- The inside of a delivery robot's lower goods compartment: what guests see, touch and put 15 kg into. Staff wipe it clean daily.
- Datum: centre of the mouth, on the front edges of two side sheets; x across, y rearward, z up.
- Side sheets: inner faces at x ±166, each 3 mm thick.
- Bulkhead: front face at y 330, 4.2 mm holes at x ±130, z ±87.5, with screws from behind.
- Support: two foam pads, 240 × 100 mm, at 156 mm centres, tops at z −117 at y 155 and rising 1 degree to the rear.
- Must take a tray 296 wide, 304 long and 14 high on a 1.5 mm mat, with 200 mm clear over its rim.
- Back wall: a lamp at x −85, z 67.5 and a sensor at x 85, z −67.5, both with 16 mm barrels.
- Room: front rim between z −122 and 121, nothing ahead of y −5.
- 3,000 a year.

Daily wiping asks for one seamless box, which points to an injection moulding. ABS with a 2.5 mm wall is enough, because the pads carry the floor: 150 N over 48,000 mm² is only 3 kPa.

The mouth is 320 × 235 mm and the box 320 mm deep. One degree of draft lets it off the core and costs 5.6 mm a side at the back, where the tray still fits. The same slope lays the floor flat on its pads and drains a spill toward the mouth. Corners of 14 mm leave no crevice for dirt.

A front rim, 340 mm wide, laps the edges of both side sheets and hides the 3.5 mm gaps beside the box. Four bosses behind take thread-forming screws through the bulkhead, so no fastener shows inside. A fifth post in the middle takes the gate and props the back wall against a shove. Two 16.3 mm holes hold lamp and sensor.

The part in CadQuery (millimetres):

```python
"""Lower liner.

The origin is the robot's, on the floor under the middle of its drive axle; the brief's datum lies at (0, -180, 401.5), with the same axes.
"""

import math
import cadquery as cq

SIDES = LEFT, RIGHT = (-1, 1)


def tan(degrees):
    return math.tan(math.radians(degrees))


WALL = 2.5
BOSS_D = 7
PILOT_D = 2.8
GATE_POST_D = 5
BARREL_HOLE = 16.3
FRAME_FRONT_Y = -180
BULKHEAD_Y = 150
BAY_W, BAY_R, BAY_BACK_Y, LINER_DRAFT, LINER_FLANGE_W = 320, 14, 140, 1, 340
BAY_Z, BAY_H = 284, 235
BAY_MOUTH_Y = FRAME_FRONT_Y - WALL
BAY_MID_Z = BAY_Z + BAY_H / 2


def corners(w, l):
    return [(a * w / 2, b * l / 2) for b in SIDES for a in SIDES]


def rearward(x, y, z):
    return cq.Workplane(cq.Plane(origin=(x, y, z), xDir=(-1, 0, 0), normal=(0, 1, 0)))


def forward(x, y, z):
    return cq.Workplane("XZ", origin=(x, y, z))


AT_LAMP = (-85, BAY_Z + BAY_H - 50)
AT_GOODS_SENSOR = (85, BAY_Z + 50)


def rectangle(w, h, r):
    return cq.Sketch().rect(w, h).vertices().fillet(r)


def cones(points, d, length, angle):
    """Drafted posts that are d across at the bulkhead and grow forward from it."""
    post = cq.Solid.makeCone(d / 2, d / 2 + length * tan(angle), length)
    return (
        forward(0, BULKHEAD_Y, BAY_MID_Z)
        .pushPoints(points)
        .eachpoint(lambda loc: post.moved(loc), True)
    )


def bay_room(grow=0, past=0):
    """The inside of a bay, grown into its wall, and run out past its mouth."""
    lean = past * tan(LINER_DRAFT)
    depth = BAY_BACK_Y - WALL - BAY_MOUTH_Y + grow + past
    outline = rectangle(BAY_W + 2 * (grow + lean), BAY_H + 2 * (grow + lean), BAY_R + grow + lean)
    return (
        rearward(0, BAY_MOUTH_Y - past, BAY_MID_Z)
        .placeSketch(outline)
        .extrude(depth, taper=LINER_DRAFT)
        .faces(">Y")
        .edges()
        .fillet(6 + grow)
    )


feet = corners(BAY_W - 60, BAY_H - 60)
post_length = BULKHEAD_Y - BAY_BACK_Y + 1

flange = (
    rearward(0, BAY_MOUTH_Y, BAY_MID_Z)
    .placeSketch(rectangle(LINER_FLANGE_W, BAY_H + 7, 8))
    .extrude(WALL)
)
barrel_holes = (
    forward(0, BAY_BACK_Y - WALL, 0)
    .pushPoints([AT_LAMP, AT_GOODS_SENSOR])
    .circle(BARREL_HOLE / 2)
    .extrude(12, both=True)
)

result = (
    bay_room(WALL)
    .union(flange)
    .cut(bay_room(0, 1))
    .union(cones(feet, BOSS_D, post_length, 1))
    # Drafted core holes for thread-forming screws.
    .cut(cones(feet, PILOT_D + 0.1, BULKHEAD_Y - BAY_BACK_Y, -0.55))
    .union(cones([(0, 0)], GATE_POST_D, post_length, 1))  # takes the gate, and props the back wall
    .cut(barrel_holes)
)
```
